We need one piece a year to steady the small end of a plastic buoyancy tank in the bow of a model submarine. The tank's other end is fixed. Blown full of air, the tank pulls this end upward with about 140 N, and a fixed boom has to take it.

The boom is an anodised aluminium tube, 60 mm outside. It runs along the hull, 65 above the hull's axis. The tank's end is flat, with four bosses, 30 across and threaded M6, at 145 either side of the axis and 20 above and below it.

The tank is moulded, so its bosses may lie 1 mm off. It also grows by a couple of millimetres along the boom as the water warms, and nothing may bind. All of this is under fresh water, with no chance to grease it. Stay within 185 of the hull's axis.

Something has to slide on a wet anodised tube without grease, which points to acetal. A flat 10 mm plate does the whole job, milled from sheet in one set-up.

It is bolted to the tank and slides on the boom through a 60.6 hole, so growth along the boom meets no stop. The four 8 mm holes give an M6 screw 1 mm each way, enough for the bosses' scatter; large washers cover them.

The tank pulls up, so the lower edge of the big hole bears on the boom. There the plate is 69.7 mm deep, from the hole to its lower edge. Taken as a beam between bosses 290 apart, it sees 140 × 290/4 = 10 N m, or 1.3 MPa. Above the boom it only closes the ring, and tapers to a top edge 30 over the hole. The corners are rounded by 10.

CAD program (CadQuery, mm):

```python
"""Fore steady."""

import cadquery as cq

STEADY_BOSSES, STEADY_T, STEADY_RIM, STEADY_PLAY, STEADY_HOLE_D = (290, 40), 10, 30, 0.6, 8  # wide holes let it find its own place
BOOM_Z = 65
BOOM_D = 60

(half, high), ring_r = ((size + STEADY_RIM) / 2 for size in STEADY_BOSSES), BOOM_D / 2 + STEADY_RIM
side = [(half, -high), (half, high), (STEADY_RIM, BOOM_Z + ring_r)]
steady = (
    cq.Workplane("XY")
    .polyline(side + [(-x, y) for x, y in side[::-1]])
    .close()
    .extrude(STEADY_T)
    .edges("|Z")
    .fillet(10)
    .faces(">Z")
    .workplane(origin=(0, 0, 0))
    .pushPoints([(0, BOOM_Z)])
    .hole(BOOM_D + STEADY_PLAY)
    .faces(">Z")
    .workplane(origin=(0, 0, 0))
    .rarray(*STEADY_BOSSES, 2, 2)
    .hole(STEADY_HOLE_D)
)

result = steady
```
